- Clamps a rubber flap to the wall of a sweeper's suction nozzle. There are two such walls, front and rear.
- Datum: middle of the screw line.
- Wall: 5 mm steel, 450 wide, with four M5 threads at -195, -65, 65 and 195. Its free edge is 12 mm below the line.
- Flap: rubber, 3 thick, 448 wide, reaching 11 mm above the line. It must seal along its whole width and bend freely below the wall.
- Litter and stones drag at the flap. Wet grit all day.
- Flaps wear, so the clamp comes off with an Allen key.
- 600 a year.

Four screws 130 mm apart would pinch the rubber at four points and let it gape between. The strip has to spread that force, so its stiffness matters and its strength hardly does.

A flat 20 x 3 mm strip has a second moment of 45 mm⁴. With an even 1 N/mm from the rubber it would bow at most about 0.2 mm between screws. Solid rubber with a modulus of about 4 N/mm² is squeezed only 0.04 mm by that load, so the strip presses hard near the screws and little or not at all midway. It still seals, because the flap lies on the outside of the wall and the suction draws it shut: to follow a bow of 0.2 mm the rubber needs less than 0.0001 N/mm, and even 0.1 kPa on the strip's 20 mm width gives 0.002 N/mm.

It is 440 mm long, 4 mm short of the flap at each end, so it never stands out beyond the rubber. Its lower edge is 10 mm below the screws, just inside the wall's 12 mm, so the flap can bend either way from nearly the same line. Holes are 5.5 mm and corners are rounded by 3 mm.

Laser-cut S235, zinc plated, does it with no tool. It is symmetrical, so it can't be fitted the wrong way round.

The part in FreeCAD (millimetres):

```python
"""Flap strip."""

import FreeCAD as App
import Part
from FreeCAD import Vector

CLEAR = {3: 3.4, 4: 4.5, 5: 5.5, 6: 6.6, 8: 9, 10: 11}  # clearance holes, ISO 273


def block(x0, x1, y0, y1, z0, z1, r=0):
    box = Part.makeBox(x1 - x0, y1 - y0, z1 - z0, Vector(x0, y0, z0))
    if r > 0:
        upright = [e for e in box.Edges if e.BoundBox.ZLength > (z1 - z0) / 2]
        box = box.makeFillet(r, upright)
    return box


def holes(a, b, d, centres=((0, 0),)):
    return [Part.makeCylinder(d / 2, b - a, Vector(x, y, a)) for x, y in centres]


NOZZLE_X = 225
FLAP_BOLTS = [(x, 0) for x in (-195, -65, 65, 195)]

strip = block(5 - NOZZLE_X, NOZZLE_X - 5, -10, 10, 0, 3, 3)
strip = strip.cut(holes(0, 3, CLEAR[5], FLAP_BOLTS))

result = strip
Part.show(result)
```
